- Passes a finger's push through a small aircraft's belly to a switch inside.
- Datum: the belly's outer face, z = 0, measured into the aircraft; mm.
- Belly plate: 1.0 thick, with a round hole of 6.74.
- Switch: plunger 3.5 across on the hole's axis, its tip at z = 2.5. It works at 1.6 N over 0.25 of travel.
- A camera's housing stands 4.7 to one side of the axis, inside.
- The aircraft lands on rough ground, so nothing may stand proud of the belly.
- The button must not fall out, or hold the switch down by itself.
- It is dropped in from inside before the belly is closed.
- 200,000 a year.

Three heights settle the button: flush outside, trapped inside, and short of the plunger.

A stem of 6.5 mm diameter and 1.0 mm length fills the plate's thickness and lies flush. It has 0.12 mm of room all round and a 0.3 mm chamfer to lead it into the hole.

Behind it a flange of 8.2 mm diameter overlaps the hole's edge by 0.7 mm, so the button can't drop out. Its radius of 4.1 mm leaves 0.6 mm to the camera's housing. The flange is 1.2 mm thick and ends at z = 2.2. That leaves 0.3 mm before the plunger, so moulding tolerances don't keep the switch pressed. A full push is then 0.55 mm.

I mould it in ABS. It is solid and round, and the mould parts at the flange.

The model, in CadQuery:

```python
"""Power button. Its flange lies on z = 0, which is here the belly plate's inner face, 1 mm further in than the brief's datum.

BOARD_TOP and TUB_Z are heights in the whole aircraft, where the belly's outer face lies at TUB_Z.
"""

import cadquery as cq

WALL = 1.0  # shells and covers
BOARD = (35, 37, 1.0)
BOARD_TOP = 28.2
BOARD_Z = BOARD_TOP - BOARD[2]
TUB_Z = 19.7
SWITCH_H = 5
BUTTON_D, BUTTON_FLANGE_D, BUTTON_PLAY = 6.5, 8.2, 0.3  # it lies flush; the play keeps it from holding the switch pressed


def peg(diameter, length, lead=0.3):
    """A pin that hangs from z = 0, with a lead-in."""
    return cq.Workplane("XY").circle(diameter / 2).extrude(-length).faces("<Z").edges().chamfer(lead)


button = (
    cq.Workplane("XY")
    .circle(BUTTON_FLANGE_D / 2)
    .extrude(BOARD_Z - SWITCH_H - BUTTON_PLAY - TUB_Z - WALL)
    .union(peg(BUTTON_D, WALL))
)

result = button
```
